The controller counts light pulses to learn how fast a rotor turns, from 3,200 rpm down to a stop. The door may unlock only after a second without a pulse, so a rotor creeping at 3 rpm must still give one. Please design the part on the motor's tail that makes the pulses.

Distances are from the motor's rear face and shaft axis. A 30 mm hub ends at 32 mm, with two M3 threads 22 mm apart; the shaft stops 1 mm short of the hub's end. A balance weight of 30 mm radius is screwed on behind your part by the same threads.

The optical fork is fitted first. Its gap is 3.2 mm wide, centred at 32.6 mm, and covers radii from 33.4 to 42.4 mm, open toward the shaft. Fork and motor move together. It is dry there. 300 a year.

Thirty slots answer the creeping rotor: at one pulse a second it turns at 60 / 30 = 2 rpm, below the 3 asked for. At 3,200 rpm they give 1,600 pulses a second.

The disc is 80 mm across, laser-cut from 1.21 mm 304 sheet, which is opaque and stays flat. In the 3.2 mm gap it has 1 mm on either side, and its edge ends 2.4 mm short of the gap's floor.

The slots are 3 mm wide and run from 32 to 38 mm radius. They begin 2 mm outside the balance weight, and reach 4.6 mm in between the fork's arms. At 35 mm radius their pitch is 7.3 mm, so 4.3 mm of metal stands between them.

There is no centre hole or spigot. Because the fork is already there, the disc must slide in sideways across the hub's flat end, which the shaft does not reach. Two 3.4 mm holes then take the M3 screws that also hold the weight.

The model, in build123d:

```python
"""Speed disc; z = 0 is its face on the hub's end, 32 mm from the motor's rear face, and z points away from the motor."""

from build123d import *

CUT = Mode.SUBTRACT


def both_sides(*points):
    return [(side * x, y) for x, y in points for side in (-1, 1)]


GA18 = 1.21
DISC_D = 80
DISC_SLOTS = 30
DISC_SCREWS = both_sides((11, 0))


def discs(diameter, points=((0, 0),)):
    with BuildSketch(mode=Mode.PRIVATE) as sketch:
        with Locations(*points):
            Circle(diameter / 2)
    return sketch.sketch


def pad(sketch, start, end, plane=Plane.XY, mode=Mode.ADD):
    """Extrudes a sketch between two heights over a plane."""
    extrude(plane.offset(start) * sketch, amount=end - start, dir=plane.z_dir, mode=mode)


def pocket(sketch, start, end, plane=Plane.XY):
    pad(sketch, start, end, plane, CUT)


with BuildPart() as part:
    with BuildSketch():
        Circle(DISC_D / 2)
        with PolarLocations(DISC_D / 2 - 5, DISC_SLOTS):
            SlotOverall(6, 3, mode=CUT)
    extrude(amount=GA18)
    pocket(discs(3.4, DISC_SCREWS), 0, GA18)

result = part.part
```
